Please design the spring tongue of a bracelet clasp, 20,000 a year. It must latch by itself when pushed in, bear 30 N and let go at a finger press of 5 N or less.

Datum: the outer face of its own housing's mouth; x outward, y toward the wrist, in mm. The housing is 2.6 high outside, with an inner wall at y = 1.0. There a rivet at x = -1.3 holds the tongue, with a 0.85 end through it and a 1.2 shank behind. The rivet comes in from the -y side, after the tongue.

The other half's latch plate lies from x = 1.1 to 1.4 when shut. Its window is 2.5 wide from y = 1.0 to 0.6, 2.1 wide down to -0.65 and 1.1 wide down to -1.0. Behind it there is room to x = 7. The finger presses from the -y side, over the housing. Expect sweat, and no heat after fitting.

One folded strip can be blade, spring and button. I use 0.3 mm stainless steel 420, blanked and folded soft, then hardened for spring and gilded. It is riveted, so no solder softens it.

The blade is 2.4 mm wide and lies on the wrist-side wall, with a 0.9 mm hole for the rivet's end. It reaches 6 mm out and folds back on an inside radius of 0.45 mm. The returning leaf is 2 mm wide and rises by 7°.

At x = 1.5 mm, 0.1 mm behind the latch plate, the leaf narrows to a 1 mm tab. The two shoulders so formed catch the plate by 0.32 mm. The tab turns out through the gap between the halves and ends in a 2.4 mm square pad over the housing, which stops on it when pressed. A 1.3 mm hole in the pad lets the rivet in. The press force is still to be tested.

CAD program (CadQuery, mm):

```python
"""Tongue."""

import math

import cadquery as cq

SHEET = 0.3  # thickness of the strip, the housing's walls and the latch plate
RUN = 0.1
FIT = 0.05
PIN_END_D = 0.85
CLASP_H = 3.8
CLASP_W = 2.6
CAP_L = 4
TONGUE_W, TONGUE_L = 2.4, 6
LEAF_W = 2
FOLD_R = 0.45
LEAF_RISE = 7
SHOULDER_X = 1.5
TAB_W, TAB_RUN, PAD_L, PAD_R = 1, 0.8, 2.4, 0.6  # the press tab ends in a pad, which stops on the housing
ROOT_L, RIVET_X, RIVET_D = 2.5, 3, 1.2  # the tongue is riveted in its housing
PAD_HOLE_D = RIVET_D + RUN  # the rivet and its anvil pin go in through the pad
SHUT_GAP = SHOULDER_X - SHEET - RUN  # between the housing's mouth and the latch plate
FOLD_X, TONGUE_Y, FOLD_MID = TONGUE_L - FOLD_R - SHEET, CLASP_W / 2 - 1.5 * SHEET, FOLD_R + SHEET / 2
TONGUE_MOVES = [ROOT_L + FOLD_X, (FOLD_MID, LEAF_RISE - 180), FOLD_X - SHUT_GAP + RUN, (FOLD_MID, 90 - LEAF_RISE), TAB_RUN, (FOLD_MID, -90), PAD_L]


def bent(start, heading, *moves):
    """A path of straights (a length) and bends (radius, degrees to the left).

    Gives (x, y, heading) at the start, then at the middle and end of each move.
    """
    x, y = start
    stations = [(x, y, heading)]
    for move in moves:
        for _ in range(2):
            if isinstance(move, tuple):
                radius, turn = move[0], move[1] / 2
                step = 2 * radius * math.sin(math.radians(abs(turn) / 2))
            else:
                step, turn = move / 2, 0
            ahead = math.radians(heading + turn / 2)
            x, y = x + step * math.cos(ahead), y + step * math.sin(ahead)
            heading += turn
            stations.append((x, y, heading))
    return stations


def beside(stations, offset):
    """The points at an offset to the left of a path."""
    return [
        (x - offset * math.sin(math.radians(a)), y + offset * math.cos(math.radians(a)))
        for x, y, a in stations
    ]


path = bent((-ROOT_L, TONGUE_Y), 0, *TONGUE_MOVES)
pad_x, pad_y, _ = path[-1]

left = beside(path, SHEET / 2)
right = beside(path, -SHEET / 2)[::-1]
profile = cq.Workplane("XY").moveTo(*right[-1])
for points, moves in ((left, TONGUE_MOVES), (right, TONGUE_MOVES[::-1])):
    profile = profile.lineTo(*points[0])
    for move, middle, end in zip(moves, points[1::2], points[2::2]):
        if isinstance(move, tuple):
            profile = profile.threePointArc(middle, end)
        else:
            profile = profile.lineTo(*end)
tongue = profile.close().extrude(LEAF_W / 2, both=True)

# the leaf narrows to its press tab
tongue = tongue.cut(
    cq.Workplane("XY")
    .pushPoints([(SHOULDER_X - TONGUE_L, -CLASP_H, z * (TAB_W + LEAF_W) / 2) for z in (1, -1)])
    .box(TONGUE_L, CLASP_H, LEAF_W, centered=(False, False, True))
)

root = (
    cq.Workplane("XZ", origin=((FOLD_X - ROOT_L) / 2, TONGUE_Y, 0))
    .rect(ROOT_L + FOLD_X, TONGUE_W)
    .extrude(SHEET / 2, both=True)
)
pad = (
    cq.Workplane("XZ", origin=(pad_x + PAD_L / 2, pad_y, 0))
    .rect(PAD_L, TONGUE_W)
    .extrude(SHEET / 2, both=True)
    .edges("|Y")
    .fillet(PAD_R)
)
tongue = tongue.union(root).union(pad)

for y, d in ((TONGUE_Y, PIN_END_D + FIT), (pad_y, PAD_HOLE_D)):
    tongue = tongue.cut(
        cq.Workplane("XZ", origin=(RIVET_X - CAP_L - SHEET, y, 0))
        .circle(d / 2)
        .extrude(SHEET, both=True)
    )

result = tongue
```
